We need a removable pivot pin for a basket boom: one carries the boom, an identical one the foot of its ram, so 40 a year. Each passes through two cheeks, 8 mm thick and 200 mm apart, with 40 mm holes. Between them sits either the boom, on two bushes 40 mm long whose outer ends are 1 mm from the cheeks, or the ram's eye, 198 mm wide. The load reaches 106 kN across the pin while the joint swings slowly. It stands in the rain and must come out for service from one side.

Bending decides the material. At the ram's foot, if the load spreads evenly over the eye, the moment is 53 kN × (104 − 49.5) mm = 2.9 kN m. On a 40 mm pin that is about 460 MPa, more than structural steel stands. Hardened and tempered 42CrMo4 carries it. Shear is only 42 MPa.

The pin is turned to 39.92 mm, so it slides into the holes by hand. A head 48 mm across and 6 mm thick stops it on one side. On the other, a groove of 37.5 mm diameter and 1.85 mm width takes a standard 40 mm circlip. It starts 216.7 mm from the head: 216 mm over the cheeks, plus 0.7 mm of end play so that the ring always goes in.

Beyond the groove 6 mm of full diameter backs up the circlip, and a short taper at the tip finds the second cheek. Zinc plating keeps rust from locking it in place.

CAD program (CadQuery, mm):

```python
"""Column pin."""

import cadquery as cq

COLUMN_GAP = 200
COLUMN_T = 8
LIFT_RAM_PIN = 40
CIRCLIP = {20: (1.2, 19, 1.3, 4), 25: (1.2, 23.9, 1.3, 4.4), 30: (1.5, 28.6, 1.6, 5), 35: (1.5, 33, 1.6, 5.6),
           40: (1.75, 37.5, 1.85, 6), 50: (2, 47, 2.15, 6.9), 60: (2, 57, 2.15, 7.4)}  # DIN 471: thickness, groove, its width, lug
PIN_PLAY = 0.08
PIN_END_PLAY = 0.7
PIN_HEAD = 6
PIN_TIP = 8

d, grip = LIFT_RAM_PIN, COLUMN_GAP + 2 * COLUMN_T  # hole, grip
_, groove, width, _ = CIRCLIP[d]
radius, near = (d - PIN_PLAY) / 2, -grip - PIN_END_PLAY
tip = near - width - PIN_TIP
pin = (
    cq.Workplane("XZ")
    .polyline([(0, tip), (radius - 1, tip), (radius, tip + 2), (radius, near - width), (groove / 2, near - width), (groove / 2, near),
               (radius, near), (radius, 0), (d / 2 + 4, 0), (d / 2 + 4, PIN_HEAD), (0, PIN_HEAD)])
    .close()
    .revolve(360, (0, 0, 0), (0, 1, 0))
)

result = pin
```
